Drawers and doors of a sideboard open by a hanging ring, and this part holds the ring to the wood. Datum is the wood's front face. A 1.5 mm backplate with a 7.2 mm hole lies on it, over a 7.2 mm bore 9 mm deep. An M4 screw comes from behind; its tip ends 0.7 mm below the datum in drawers and 3.7 mm below in doors. The ring is 5 mm round wire bent to a mean radius of 16.5 mm. It must swing freely and hang clear of the plate, and its two ends meet inside this part with a 3 mm gap. A hard tug is 200 N straight out. At least 30,000 a year are needed for indoor use.

One post has to serve both wood thicknesses, so its thread must accept either screw position. The shank is 7 mm thick and 10 mm long. It stops 0.5 mm short of the bore's bottom, so the shoulder clamps the plate. The M4 thread is 11 mm deep and engages 4.8 mm in doors and 7.8 mm in drawers, more than one diameter in both.

The head is 10 mm across and 12.5 mm high, with a 6 mm cross hole 7.5 mm above the plate. The curved wire takes up about 5.9 mm of that hole, and 5 mm stays free between wire and plate. Each end of the ring sits 3.5 mm inside.

The smallest section, beside the cross hole, is 22 mm², so 200 N gives 9 MPa. The 2 mm crown over the hole is stressed more, as the ring bears on it when pulled straight out. Taken as a beam 8 mm wide across the 6 mm hole, it sees 200 × 6 / 4 = 300 N·mm on 5.3 mm³, or about 56 MPa. Even soft C10C yields only at about 180 MPa, so the post holds.

The post is cold headed from C10C steel, then cross drilled and tapped. A solid 2 mm remains between the tapping hole and the cross hole.

CAD program (OpenSCAD, mm):

```openscad
// Pull post. z = 0 is its shoulder, on the backplate, 1.5 mm in front of the wood's face; +z points out of the wood.

$fn = 96;

EDGE = 0.4;
KNOB_D = 10;
KNOB_L = 12.5;
KNOB_BEVEL = 1;
KNOB_EYE = 6;
KNOB_EYE_AT = 7.5;
SHANK_D = 7;
SHANK_L = 10;
// for a standard M4 handle screw
SHANK_THREAD = 11;
TAP_DRILL = 3.3;
TAP_DRILL_L = 12.5;
SCREW_D = 4;
EPS = 0.01;

KNOB_PROFILE = [
    [0, -SHANK_L],
    [SHANK_D / 2 - EDGE, -SHANK_L],
    [SHANK_D / 2, EDGE - SHANK_L],
    [SHANK_D / 2, 0],
    [KNOB_D / 2, 0],
    [KNOB_D / 2, KNOB_L - KNOB_BEVEL],
    [KNOB_D / 2 - KNOB_BEVEL, KNOB_L],
    [0, KNOB_L]
];

module post() {
    rotate_extrude() polygon(KNOB_PROFILE);
}

module eye() {
    translate([0, 0, KNOB_EYE_AT])
        rotate([0, 90, 0])
            cylinder(d = KNOB_EYE, h = 2 * KNOB_D, center = true);
}

// bore of depth l, up from the end of the shank
module shank_bore(d, l) {
    translate([0, 0, -SHANK_L - EPS])
        cylinder(d = d, h = l + EPS);
}

difference() {
    post();
    eye();
    shank_bore(TAP_DRILL, TAP_DRILL_L);
    shank_bore(SCREW_D, SHANK_THREAD);
}
```
